A ball screw turns in two angular contact bearings, mounted back to back on its 6 mm journal. This ring is used in two places there.
- Between the bearings: it parts the inner rings, which are 10.2 mm outside. The outer rings are held 4 mm apart by a separate ring of 15.5 mm bore, and any difference in length changes the preload.
- Between the rear bearing and an M6 lock nut, 10 mm across flats. The journal's thread stops 2 mm short of that bearing, and the nut must still tighten fully.
- Bearing shields begin at 10.8 mm diameter and must not be touched.
- Thrust: 280 N, on top of the nut's clamping.
- Speed: 3,000 rpm.
- 8,000 a year.

Length is the size that counts. The ring is 4 mm long, like its partner between the outer rings, and both faces are ground so that the two lengths can be matched for preload.

The same 4 mm also serves under the nut: it covers the last 2 mm without thread and leaves 2 mm over, so the nut clamps before it runs out of thread. One part does both jobs.

A 6.1 mm bore slides over journal and thread. The 9.5 mm outside stays within the 10.2 mm inner ring and clear of the shields. After 0.3 mm chamfers, a face 1.1 mm wide is left, about 27 mm², so 280 N adds only 10 MPa. Free-cutting steel turned from bar is strong enough.

The part in CadQuery (millimetres):

```python
"""Inner spacer."""

import cadquery as cq

EDGE = 0.3  # chamfer on small pieces
SPACER_L = 4
INNER_SPACER = (6.1, 9.5)


def ring(bore, outside, length, edge):
    """A ring about z, chamfered at both ends, inside and out."""
    a, b = bore / 2, outside / 2
    return (
        cq.Workplane("XZ")
        .polyline([(a + edge, 0), (b - edge, 0), (b, edge), (b, length - edge), (b - edge, length), (a + edge, length), (a, length - edge), (a, edge)])
        .close()
        .revolve(360, (0, 0, 0), (0, 1, 0))
    )


result = ring(*INNER_SPACER, SPACER_L, EDGE)
```
